- Thin divider in the end of an air actuator: cylinders on one side, a cover with two air channels on the other. 3,000 a year.
- Datum: pocket floor; positions are (across, up) from the block's centreline and underside, seen from the cover's side, with across positive to the right.
- Pocket: 28.4 wide, from 0.8 to 15.6 up, upper corners sloped. The cover's flat face lies 1.0 above the floor.
- Block side: galleries 2.7 across at (±8.6, 3.1), cylinder mouths 8.4 across at (±6.3, 9.2). Gaskets lie in recesses 0.8 deep; a weak web, 0.92 wide, separates each mouth from its gallery and needs support on both sides. A notch 1.5 wide, 0.6 deeper than the recess, leads from each mouth to an air feed at (±11.35, 5); the gasket runs round it too.
- Pistons come within 0.94 of the floor's level, or 0.82 with a stop bolt backed right out; both count the gears' play, which the air takes up at each stop.
- Cover side: channels, lined with a rubber seal that presses on the plate, end over the galleries and at (-5, 6.3) and (5, 9.9). Holes 1.5 across, 1.7 deep, at (±12.2, 6) can hold the plate.
- M2 screws pass at (0, 13) and (±3.3, 3.2).
- Air: 0.7 MPa.

The plate needs raised features on both faces of a 1.0 sheet. Milling that would take two set-ups and waste most of the blank, so I mould it in PBT-GF30, which is stiff and holds its size.

Two nozzles, 2.6 across and 1.8 long, reach 1.0 into the galleries beyond the gasket. They locate the plate and back up one side of each gasket's web. On the other side a pad 0.7 high fills the outer half of the cylinder's mouth, 0.2 inside the gasket, and stays 0.24 clear of the piston, or 0.12 with a stop bolt backed right out. It also runs over the notch, which keeps 0.7 of depth below it for the feed's air. The inner half stays open for the air.

Four 1 mm holes connect the channel ends, two of them through the nozzles. Two 1.6 pegs press into the cover's 1.5 holes, so plate, seal and cover go on as one unit.

The outline is 0.2 inside the pocket. One edge has a flat 0.7 from the wall, where the gate's stub can stand without touching.

The model, in CadQuery:

```python
"""Passage plate."""

import math
import cadquery as cq

EDGE = 0.2  # chamfer on the tips of the nozzles and pegs
BODY_H = 18
BORE_Y, BORE_Z = 6.3, 9.2
BORE_MOUTH_D = 8.4
GALLERY_D = 2.7
GALLERY_Y = 8.6
GALLERY_Z = 3.1
FEED_Y, FEED_Z = 11.35, 5  # the air feed beside each cylinder's mouth
NOTCH_W = 1.5  # from each feed into its bore's mouth
POCKET_CORNER = 3.2
POCKET_HALF = [(14.2, 0.8), (14.2, 7.6), (8.4, 15.6)]
LOWER_SCREWS = [(-3.3, 3.2), (3.3, 3.2)]
FAR_SCREWS = [(0, 13), *LOWER_SCREWS]
GASKET_BLEND = 1
CHANNEL_W, CHANNEL_RIB, CHANNEL_LOW = 3, 0.6, 6.3
CHANNEL_STEP = CHANNEL_W + CHANNEL_RIB
CHANNEL_HIGH, CHANNEL_END = CHANNEL_LOW + CHANNEL_STEP, GALLERY_Y - CHANNEL_STEP
CHANNELS = [  # each leads from a gallery to the opposite bore
    [(GALLERY_Y, GALLERY_Z), (GALLERY_Y, CHANNEL_LOW), (-CHANNEL_END, CHANNEL_LOW)],
    [(-GALLERY_Y, GALLERY_Z), (-GALLERY_Y, CHANNEL_HIGH), (CHANNEL_END, CHANNEL_HIGH)],
]
PLATE_T, PLATE_PLAY, PLATE_CLEAR_D, PLATE_AIR_D = 1, 0.2, 2.4, 1
NOZZLE_D, NOZZLE_L = GALLERY_D - 0.1, 1.8  # the two nozzles enter the galleries and locate the plate
PAD_H, PAD_PLAY = 0.7, 0.2
PEG_D = 1.6
PEG_L = 1.4
PEGS = [(-12.2, 6), (12.2, 6)]
GATE_ROOM = 0.7  # a flat on the plate's +x edge keeps the gate's stub off the pocket's wall
GATE_FLAT_Y = POCKET_HALF[0][0] - GATE_ROOM


def gasket_pad():
    """A bore's mouth with its notch, kinks rounded, less the half towards the plate's middle."""
    run_y, run_z = FEED_Y - BORE_Y, FEED_Z - BORE_Z
    run = math.hypot(run_y, run_z)
    width = NOTCH_W - 2 * PAD_PLAY
    notch = cq.Workplane("XY").center(run / 2, 0).slot2D(run + width, width).extrude(-PAD_H)
    return (
        cq.Workplane("XY")
        .circle(BORE_MOUTH_D / 2 - PAD_PLAY)
        .extrude(-PAD_H)
        .union(notch)
        .edges("|Z")
        .edges("<X")  # where the notch meets the mouth
        .fillet(GASKET_BLEND + PAD_PLAY)
        .rotate((0, 0, 0), (0, 0, 1), math.degrees(math.atan2(run_z, run_y)))
        .translate((BORE_Y, BORE_Z, 0))
        .cut(cq.Workplane("XY").center(0, BODY_H / 2).box(2 * BORE_Y, BODY_H, 4 * PAD_H))
    )


plate = (
    cq.Workplane("XY")
    .polyline([*POCKET_HALF, *[(-y, z) for y, z in reversed(POCKET_HALF)]])
    .close()
    .offset2D(-PLATE_PLAY)
    .extrude(PLATE_T)
    .edges("|Z")
    .fillet(POCKET_CORNER - PLATE_PLAY)
)
plate = plate.cut(
    cq.Workplane("XY", origin=(GATE_FLAT_Y, 0, 0)).box(
        GATE_ROOM, 2 * BODY_H, 2 * BODY_H, centered=(False, True, True)
    )
)

nozzles = (
    cq.Workplane("XY")
    .pushPoints([(GALLERY_Y, GALLERY_Z), (-GALLERY_Y, GALLERY_Z)])
    .circle(NOZZLE_D / 2)
    .extrude(-NOZZLE_L)
)
pegs = (
    cq.Workplane("XY", origin=(0, 0, PLATE_T))
    .pushPoints(PEGS)
    .circle(PEG_D / 2)
    .extrude(PEG_L)
)
plate = plate.union(nozzles).union(pegs).faces("<Z or >Z").edges().chamfer(EDGE)

# Pads that fill the outer half of each gasket's window
pad = gasket_pad()
plate = plate.union(pad).union(pad.mirror("YZ"))

top = cq.Workplane("XY", origin=(0, 0, PLATE_T))
plate = plate.copyWorkplane(top).pushPoints(FAR_SCREWS).hole(PLATE_CLEAR_D)
plate = (
    plate.copyWorkplane(top)
    .pushPoints([channel[k] for channel in CHANNELS for k in (0, -1)])
    .hole(PLATE_AIR_D)
)

result = plate
```
